We need the bottom closure for a filter tube that hangs inside a compressed-air bowl. It clamps the tube upward and keeps the swirling air from stirring up the water collected below. Users remove it to clean the filter.

Take the underside of the lower gasket, once tightened, as zero. That gasket is 29.4 mm outside, 24 mm inside and 1.5 mm thick before it is squeezed. The tube above it has a 24 mm bore, needs centring and is 40 mm long. Tightening must squeeze the gaskets at both ends of the tube by 0.3 mm each. On the axis, a fixed boss has an M8 threaded hole that opens at +17.9 and ends at +36.4.

The bowl is 40.3 mm across inside at this level, and loses its round shape from −3.6 down. Water runs down its wall and must get past. No unfiltered air may enter the tube from below. Conditions are water, compressor oil and 0 to 80 °C. Plan for 8,000 a year.

Clamp and water screen become one acetal moulding, so cleaning the filter means undoing a single piece.

The disc is 36.6 mm across. It leaves a gap of about 1.85 mm to the bowl's wall, enough for water running down it, while most of the sump is screened from the swirl. Its upper face slopes down outside the gasket, so water runs off towards the wall. The rim ends at −2.5, still in the round part of the bowl.

A collar 3.2 mm high and 23.6 mm across at its foot centres gasket and tube. From the middle rises a tapered post with an M8 thread from +17 to +34. That gives about 15 mm of engagement, long for a plastic thread, and the tip stays 2.4 mm short of the hole's end, so the gaskets stop it first.

The post is cored from below to avoid a thick section that would sink. The core stops 2 mm short of the tip, which keeps unfiltered air out.

The model, in build123d:

```python
"""Baffle."""

from build123d import *

UP = (0, 0, 1)


def facing(at, way):
    """A plane that looks along a way; its x is the product's x, or level and toward y where the way has a share of x."""
    return Plane(at, x_dir=(-way[1] / way[0], 1, 0) if way[0] else (1, 0, 0), z_dir=way)


def turned(profile, mode=Mode.ADD, at=(0, 0, 0), way=UP):
    """Revolves a profile of (radius, height)."""
    axis = facing(at, way)
    with BuildSketch(Plane(at, x_dir=axis.x_dir, z_dir=-axis.y_dir)) as section:
        Polygon(*profile, align=None)
    return revolve(section.sketch, Axis(at, way), mode=mode)


STUD, BAFFLE_R, BAFFLE_RIM = (17, 34), 18.3, -2.5  # the baffle's M8 thread; its rim screens the sump

with BuildPart() as baffle:
    turned([(0, STUD[1]), (3.3, STUD[1]), (4, STUD[1] - 0.7), (4, STUD[0]), (5.8, 1), (6.8, 0), (10.3, 0), (10.5, 3.2), (11.5, 3.2), (11.8, 0),
            (15.5, 0), (BAFFLE_R, -0.8), (BAFFLE_R, BAFFLE_RIM), (17, BAFFLE_RIM), (15.2, -2), (4.8, -2), (3.9, -1), (2, STUD[0]), (1.8, STUD[1] - 2), (0, STUD[1] - 2)])

result = baffle.part
```
